In the gate valve of our etch chamber, a carriage presses a sealing plate down through four links while its rollers push against the roof. Two identical cross axles connect carriage, links and rollers. Design that axle.

From the carriage's centre line, each side has in turn:
- a lined bush in the carriage, bore 4.03 mm, from 25 to 28 mm; between the two bushes the hole is 4.5 mm
- a link with the same bore, from 39.2 to 42.2 mm, which swings 38° on the axle
- a roller, bore 3.985 mm, from 42.4 to 46.4 mm, which must turn with the axle

Beside the axle, the valve's walls curve in to about 50 mm from the centre line. Squeezing the seal takes an estimated 1,000 N, so each link pushes up with 250 N and the roller beside it takes that to the roof. To shut the valve, the carriage is pushed along it with up to 230 N, which its four bushes pass to the two axles. Everything runs dry, in vacuum and traces of etch gas. At 200 valves a year we need 400.

Bending governs here. Link and roller push in opposite directions, 3.72 mm apart between their middles: 250 × 3.72 = 0.93 N m. In a 4 mm rod that is 32 × 930 / (π × 4³) = 148 MPa. The push that shuts the valve bends the rod as well, at right angles to this: 230 / 4 = 57.5 N at each carriage bush, whose middle lies 17.94 mm from the roller's, gives at most 57.5 × 17.94 = 1.03 N m. Together they make √(0.93² + 1.03²) = 1.39 N m, or 221 MPa. Stainless 420 yields at about 345 MPa even when annealed, so it carries this, and it resists the traces of gas.

The axle is one straight rod through the carriage, so the moments at its two ends balance each other. Two short stubs would put them into carriage bushes only 3 mm long.

A single diameter of 4 mm serves everywhere. It runs with 0.03 mm of play in the bushes and sits 0.015 mm tight in the rollers, which therefore turn with it and hold the links in place. The pressure in a link's bush is 250 / (4 × 3) = 21 MPa.

The rod is turned to 92.9 mm, flush with the rollers' outer faces. Chamfers of 0.3 mm lead it into bushes and rollers.

CAD program (FreeCAD, mm):

```python
"""Gate axle."""

import FreeCAD as App
import Part
from FreeCAD import Vector

THICK = 3.04
GATE_RAIL_Y = (28.3, 39)
GATE_LINK_T = THICK
GATE_PIN = (4, 14)
GATE_PLAY = 0.2
ROLLER = (10, 4, 4)
GATE_LINK_Y = GATE_RAIL_Y[1] + GATE_PLAY
ROLLER_Y = GATE_LINK_Y + GATE_LINK_T + GATE_PLAY


def make_gate_axle():
    """A roller is pressed on each end."""
    half = ROLLER_Y + ROLLER[2]
    axle = Part.makeCylinder(GATE_PIN[0] / 2, 2 * half, Vector(0, 0, -half))
    rims = [e for e in axle.Edges if isinstance(e.Curve, Part.Circle)]
    return axle.makeChamfer(0.3, rims)


result = make_gate_axle()
Part.show(result)
```
